Needed: the outer insulating body of a transformer's neutral terminal, 600 a year. Heights count from the cover's top face.

- It passes a 36 mm hole in the 6 mm cover and must centre itself there.
- A gasket of 68 mm outside diameter lies under it, squeezed to 4 mm.
- Below the cover its end enters a porcelain socket, 38 mm wide, whose floor lies at -24 mm.
- A 16 mm stem runs through it. On its top lie a 44 mm seal, squeezed to 4 mm, and a 26 mm high cap. The live washer on that cap must be at least 80 mm up.
- The stem's nut clamps the whole stack.
- At least 50 mm of surface path from top seal to gasket, part of it sheltered from rain.

Clamped between two seals, the body works in compression, which porcelain bears well. It is turned before firing, then glazed and fired, and its gasket seats are ground, because a fired face is not flat enough to seal.

The top lies at 58 mm, which brings the washer to 58 + 4 + 26 = 88 mm. A 72 mm foot covers the gasket and keeps a 68 mm flat inside its rounded edge. Above a narrower waist, a 72 mm shed keeps a strip of surface dry. The path over foot, waist and shed is about 70 mm.

Firing errors of 3% set the clearances. The spigot is 34 mm for the 36 mm hole, and the bore 18 mm for the 16 mm stem. The spigot reaches down to -20 mm, 4 mm short of the socket's floor, so the clamping force stays on the gasket.

The part in CadQuery (millimetres):

```python
"""Neutral insulator."""

import cadquery as cq

SEAL_GAP = 4
FIRED_PLAY = 2  # porcelain strays 3% in the kiln
N_HOLE = 36
N_STEM = 16
N_SHED_D = 72
N_CAP_D = 47
LV_TOP = 58
LV_FOOT_Z, LV_WAIST_Z, LV_SHED_Z, LV_NECK_Z = 16, 30, (37, 44), 55
LV_SPIGOT_L = 20


def half_section(points):
    """The (r, z) section of a round piece; a third number rounds that corner."""
    corners = [p[:2] for p in points]
    sketch = cq.Sketch().polygon([*corners, corners[0]])
    for r, z, size in (p for p in points if len(p) == 3):
        sketch = sketch.vertices(cq.selectors.NearestToPointSelector((r, z, 0))).fillet(size).reset()
    return sketch


hole = N_HOLE
stem = N_STEM
shed_d = N_SHED_D
cap_d = N_CAP_D

shed, cap, spigot, bore = shed_d / 2, cap_d / 2, (hole - FIRED_PLAY) / 2, (stem + FIRED_PLAY) / 2
section = half_section([(bore, -LV_SPIGOT_L), (spigot, -LV_SPIGOT_L, 2), (spigot, SEAL_GAP), (shed, SEAL_GAP, 2), (shed, LV_FOOT_Z, 5),
                        (cap + 2, LV_WAIST_Z, 3), (cap + 2, LV_SHED_Z[0], 3), (shed, LV_SHED_Z[0], 3), (shed, LV_SHED_Z[1], 4),
                        (cap, LV_NECK_Z, 3), (cap, LV_TOP), (bore, LV_TOP)])

result = cq.Workplane("XZ").placeSketch(section).revolve(360, (0, 0, 0), (0, 1, 0))
```
